Purpose: to stop two coupling halves from being twisted apart while a valve is open. 10,000 a year, splashed with water-glycol.

The piece slides along x, measured back from the mating face. It is guided by a 3.0 mm hole from x 6.5 to 9 and another from 16.5 to 18.5. Between them is a 5 mm bore, with a spring 4.6 mm outside that pushes forward from x 16.5 and is 6.3 mm long at rest.

The other half's lug, with 15° ramps either way, sweeps past with its crest at x 6.0. At full twist it has gone by, and the piece must spring out behind it. Untwisting brings the lug back. With the valve shut, the lever's hub offers an opening down to x 22.6, and the lug must be able to pass. With the valve open, the hub's rim stands at x 19.5, and the piece must stop the lug against a twist that loads it with 425 N, or 690 N without friction.

A straight pin between lug and hub does this with no linkage. Its tip stands at x 4.2, so the lug has to push it in by 1.8 mm to pass. Its tail ends at 19.25, only 0.25 mm from the hub's rim. With the valve open it can't go in far enough, and the lug stops on it. With the valve shut the tail runs into the opening, to 21.05.

The shank is 2.9 mm in the 3.0 mm holes. Even 690 N is only 690 / 6.6 = 105 MPa along it. The tail's end is flat, with a chamfer of just 0.2 mm, to give the rim as much contact as possible. The tip is rounded to 1.2 mm for the ramps.

A collar 4.6 mm across, from x 9.0 to 10.2, stops the pin against the front guide and carries the spring.

I turn it from 420 stainless, harden it, and grind nose and tail, because the lug rubs over the tip at every connection.

The model, in OpenSCAD:

```openscad
// Blocker. It springs out behind the mating lug at full twist. The lug can push it in again only while the shut lever's gate faces its tail.

$fn = 96;

PLAY = 0.1; // off the shaft in the looser running fits
BALL_X = 28;
LUG_X = -6;
CAM_R = 8.5;
TIP_D = 3; // the holes that guide the pin
TIP_R = 1.2; // its rounded end
STOP_D = 4.6;
BLOCKER_STROKE = 1.8;
BLOCKER_STOP_X = [9, 10.2];
BLOCKER_TIP_X = -LUG_X - BLOCKER_STROKE;
BLOCKER_END_X = BALL_X - CAM_R - 0.25;

// [x, diameter] behind the rounded tip
BLOCKER = [
    [BLOCKER_STOP_X[0], TIP_D - PLAY],
    [BLOCKER_STOP_X[0], STOP_D],
    [BLOCKER_STOP_X[1], STOP_D],
    [BLOCKER_STOP_X[1], TIP_D - PLAY],
    [BLOCKER_END_X - 0.2, TIP_D - PLAY],
    [BLOCKER_END_X, TIP_D - 0.5]
];

points = [for (p = BLOCKER) [p[1] / 2, p[0]]];

// quarter arc from the flat of the tip to the shank
tip = [
    for (i = [0:24])
        let (a = -90 + i * 90 / 24)
        [(TIP_D - PLAY) / 2 - TIP_R + TIP_R * cos(a), BLOCKER_TIP_X + TIP_R + TIP_R * sin(a)]
];

module pin() {
    rotate([0, 90, 0])
        rotate_extrude()
            polygon(concat([[0, BLOCKER_TIP_X]], tip, points, [[0, BLOCKER_END_X]]));
}

pin();
```
